One shaft joins motor, brake, rope drum and belt pulley in a camera crane's telescope drive. Positions run along its axis from the motor's mounting face, forward positive.

- Motor bearing: inner ring with a 55 mm bore, front face at +2 mm, four M5 threads on a 65 mm circle.
- Brake hub: bore 25 mm, 8 × 7 × 40 key centred at −210 mm, put on from the rear. The way to it is 26 mm wide.
- Rope drum: bore 25 mm, from +13 to +68 mm, same key, centred at +44.5 mm. Ropes pull 3.7 kN sideways.
- Needle bearing: bore 25 mm, +180 to +198 mm.
- Pulley: bore 25 mm, centred at +226.7 mm, front face at +254 mm, same key. The belt pulls 4.5 kN in all.
- Drum, bearing ring and pulley are clamped together from the front by an M10 screw. A loose sleeve on the shaft, bore 25.3 mm, fills the 112 mm between drum and bearing ring.
- Torque: 120 N m, reversing.
- 12 a year.

Bending rules, not torque. The pulley overhangs the needle bearing by 38 mm: 4.5 kN × 38 mm = 171 N m, or 111 MPa in 25 mm. Torque adds 39 MPa of shear, so together about 130 MPa. At the drum the ropes bend the shaft with some 130 N m, right at a keyway. Loads that reverse at a notch call for 42CrMo4.

The shaft is one piece, 488 mm long and 24.98 mm across, turned against the tailstock so that all seats share one axis. A flange 77 mm across lies against the motor bearing's inner ring, centred by a 55 mm pilot and held by four M5 screws.

In front of it a 34 mm shoulder ends at +13 mm. Drum and pulley slide on from the front, and the end screw draws them against this shoulder. The shaft stops 0.5 mm inside the pulley's face, so that the screw's washer presses on the pulley. Behind the flange the plain shaft runs through to the brake.

CAD program (build123d, mm):

```python
"""Winch shaft."""

import math
from build123d import *

T13 = 12.7
FIT = 0.04  # off a pilot or a bonded seat
PITCH = {3: 0.5, 4: 0.7, 5: 0.8, 6: 1, 8: 1.25, 10: 1.5, 12: 1.75, 16: 2, 24: 2}  # M24 is fine
CORE = {3: 2.5, 4: 3.3, 5: 4.2, 6: 5, 8: 6.8, 10: 8.5, 12: 10.2, 16: 14, 24: 22}
CLEAR = {3: 3.6, 4: 4.5, 5: 5.5, 6: 6.6, 8: 9, 10: 11, 12: 13.5, 16: 17.5}  # ISO 273
SINK = {3: 6.5, 4: 8, 5: 9.5, 6: 11, 8: 14.5, 10: 17.5}
SMALL_PROUD = 2
SMALL_COVER = 9
SMALL_BOSS_D = 77
SMALL_RING = dict(bore=55, d=120, w=15, race=85, n=8, inner=65, outer=105, m=5, sink=5.4)
HEAD_MOTOR = dict(d=150, gap=116, bore=98, stack=25, ends=7.5, slots=18)
WINCH_MOTOR = dict(HEAD_MOTOR, stack=110)
SMALL_ROOM = 44  # the housing is so much longer than its stack
OUTER = dict(size=(176, 224, 50), room=(156, 206, 39), rear=-1420, front=625, strip=-1260)  # width, height, bevel
WINCH_SHAFT_D = 25
WINCH_KEY = (8, 7, 40)
DRUM_Z = 13
DRUM_L = 55
BELT = dict(pitch=10, w=50, back=1.1, land=0.9, tooth=2.5, root=3.6, tip=2.5)  # AT10
BELT_Y = 126
SIDE = OUTER["size"][0] / 2
POST_H = 22


def on(point, way):
    return Plane(point, z_dir=way).location


def spots(points, z=0, way=1):
    return [on((x, y, z), (0, 0, way)) for x, y in points]


def polar(r, degrees):
    return r * math.cos(math.radians(degrees)), r * math.sin(math.radians(degrees))


def circle(pcd, count, start=0):
    return [polar(pcd / 2, start + 360 * k / count) for k in range(count)]


SMALL_OUTPUT = circle(SMALL_RING["inner"], 4, 45)
DOWN = (Align.CENTER, Align.CENTER, Align.MAX)
CUT = Mode.SUBTRACT


def outline(*corners):
    """A polygon through corners (x, y) or (x, y, radius)."""
    with BuildSketch() as shape:
        Polygon(*[c[:2] for c in corners], align=None)
        for x, y, radius in (c for c in corners if len(c) > 2):
            fillet(shape.vertices().sort_by_distance((x, y, 0))[0], radius)
    return shape.sketch


def half_section(*corners, edge=0.5):
    """The half section of a round piece through corners (diameter, z), its square outside edges chamfered."""
    points = [Vector(d / 2, z) for d, z in corners]
    hand = sum(a.cross(b).Z for a, b in zip(points, points[1:] + points[:1]))
    path, drilled = [], min(9, *(p.X for p in points))  # a drilled hole keeps its edge
    for a, b, c in zip(points[-1:] + points[:-1], points, points[1:] + points[:1]):
        come, go = (b - a).normalized(), (c - b).normalized()
        square = edge and b.X > drilled and abs(come.dot(go)) < 0.01 and come.cross(go).Z * hand > 0 and min((b - a).length, (c - b).length) > 2 * edge
        path += [b - come * edge, b + go * edge] if square else [b]
    return Plane.XZ * outline(*[(p.X, p.Y) for p in path])


def key_outline(key, shaft_d, z):
    """A parallel key seen from +x, on the floor of its seat."""
    with BuildSketch(Plane((shaft_d / 2 - key_depth(key), 0, z), x_dir=(0, 0, 1), z_dir=(1, 0, 0))) as shape:
        SlotOverall(key[2], key[0])
    return shape.sketch


def key_depth(key):
    return round(key[1] * 0.6)


def bore(d, places, depth):
    with Locations(*places):
        Cylinder(d / 2, depth, align=DOWN, mode=CUT)


def blind(d, places, depth):
    """A drilled hole that ends in the drill's point."""
    point = d / 2 / math.tan(math.radians(59))
    bore(d, places, depth)
    with Locations(*[p * Pos(0, 0, -depth) for p in places]):
        Cone(0, d / 2, point, align=DOWN, mode=CUT)


def tap(m, places, depth):
    """A blind thread, with three pitches of core hole under it."""
    blind(CORE[m], places, depth + 3 * PITCH[m])
    bore(m, places, depth)


def clear(m, places, depth, sink=0):
    bore(CLEAR[m], places, depth)
    if sink:
        bore(SINK[m], places, sink)


WINCH_BACK = -WINCH_MOTOR["stack"] - SMALL_ROOM - SMALL_COVER
PULLEY_Z = SIDE + T13 + BELT_Y
PULLEY_HALF = BELT["w"] / 2 + 2.5
WINCH_KEYS = (WINCH_BACK - POST_H - 25, DRUM_Z + DRUM_L / 2 + 4, PULLEY_Z)

d, pilot, rear, front = WINCH_SHAFT_D - 0.02, SMALL_RING["bore"] - FIT, WINCH_BACK - POST_H - 49, PULLEY_Z + PULLEY_HALF - 0.5
with BuildPart() as shaft:
    revolve(half_section((0, rear), (d, rear), (d, -3), (pilot, -3), (pilot, SMALL_PROUD), (SMALL_BOSS_D, SMALL_PROUD), (SMALL_BOSS_D, 7), (34, 7), (34, DRUM_Z),
                         (d, DRUM_Z), (d, front), (0, front)), Axis.Z)
    clear(5, spots(SMALL_OUTPUT, 7), 7 - SMALL_PROUD)
    tap(10, spots([(0, 0)], front), 18)
    for z in WINCH_KEYS:
        extrude(key_outline(WINCH_KEY, WINCH_SHAFT_D, z), WINCH_KEY[1], mode=CUT)

result = shaft.part
```
